In each front corner of a driverless truck a safety scanner hangs from a 5 mm steel brow, and this wall closes the body behind it, stands on the base plate and carries the brow, whose underside is 93 mm above that plate at the scanner and lower to both sides. From the steering axis, the left scanner's axis is 376 mm out and 99 mm ahead, needs at least 240° of open view, and sends a 15 mm plug diagonally inwards 76 mm above the plate; the right corner is its mirror image. The wall must clear a drive well of 145 mm radius on the steering axis, a castor well of 78 mm radius 290 mm out and 62 mm behind, and a side wall whose lower edge is 108 mm above the plate; 300 trucks a year need one in each corner.

A strip of 4 mm S235, laser-cut and bent twice, wraps the inner side of the scanner in three flats. The middle flat lies square to the corner's diagonal, 55 mm behind the scanner's axis, so the plug goes straight through it. The outer flats open to about 259° of view.

The front end starts 78 mm from the centre line, which leaves just over 5 mm to the drive well. The rear flat passes outside the castor well by about 9 mm.

At 103 mm high, the wall stands 5 mm above the brow's highest point, room for a weld, and 5 mm below the side wall.

Two 25 mm holes lie 27 and 76 mm above the foot, equally far from the wall's mid-height. Turned upside down, the same piece therefore fits the right corner. One hole takes the lead's grommet and the other a blind one. That saves a second part number for the price of a rubber plug.

The part in build123d (millimetres):

```python
"""Bay wall, as it stands in the left corner.

The steering axis is at x = 0, y = -297; the nose points to -y and the left side to +x.
Heights count from the floor, and the wall stands on the base plate's top at z = 62.
"""

from build123d import *

FLOOR_Z = 62
SCANNER_X = 376
SCANNER_Y = -396
SCANNER_SOCKET_Z = -17
BROW_R = 6
BROW = [(42, 155), (80, 124), (270, 100)]  # underside: distance to each side of the scanner, height
BAY = [(78, -430), (305, -389), (369, -325), (400, -100)]
BAY_T, BAY_H = 4, 103
GROMMET_D = 25
X, Y, Z = Vector(1, 0, 0), Vector(0, 1, 0), Vector(0, 0, 1)
CUT = Mode.SUBTRACT
HANGING = (Align.CENTER, Align.CENTER, Align.MAX)
DIAGONAL = Plane((SCANNER_X, SCANNER_Y, 0), x_dir=X + Y, z_dir=X - Y)


def facing(point, way):
    return Location(Plane(point, z_dir=way))


def outline(points, radius=0):
    """A polygon with round corners; a third number gives a corner its own radius."""
    face = Face(Wire.make_polygon([p[:2] for p in points]))
    for p in points:
        if r := p[2] if len(p) > 2 else radius:
            face = face.fillet_2d(r, [face.vertices().sort_by_distance((*p[:2], 0))[0]])
    return face if face.normal_at().Z > 0 else -face


def strip(points, t, r):
    """The section of a sheet of thickness t, left of the line through the points, bent with inner radius r."""
    line = [Vector(p) for p in points]
    ways = [(b - a).normalized() for a, b in zip(line, line[1:])]
    near, far = [], []
    for point, before, after in zip(line, [ways[0], *ways], [*ways, ways[-1]]):
        turn = before.cross(after).Z
        moved = point + Z.cross(before + after) * t / (1 + before.dot(after))
        radii = (0, 0) if abs(turn) < 1e-9 else (r + t, r) if turn > 0 else (r, r + t)
        near.append((point.X, point.Y, radii[0]))
        far.append((moved.X, moved.Y, radii[1]))
    return outline(near + far[::-1])


def seats(way, points):
    """Where holes start, and the way that their mouths face."""
    return [facing(p, way) for p in points]


def bores(places, d, start, depth):
    with Locations(*(place * Pos(0, 0, -start) for place in places)):
        Cylinder(d / 2, depth, align=HANGING, mode=CUT)


BAY_HOLE_Z = BROW[0][1] + SCANNER_SOCKET_Z
BAY_HOLES = seats(X - Y, [DIAGONAL.from_local_coords((0, z, DIAGONAL.to_local_coords(Vector(BAY[1])).Z)) for z in (BAY_HOLE_Z, 2 * FLOOR_Z + BAY_H - BAY_HOLE_Z)])

with BuildPart() as part:
    with BuildSketch(Plane.XY.offset(FLOOR_Z)):
        add(strip(BAY, BAY_T, BROW_R))
    extrude(amount=BAY_H)
    bores(BAY_HOLES, GROMMET_D, -1, BAY_T + 2)

result = part.part
```
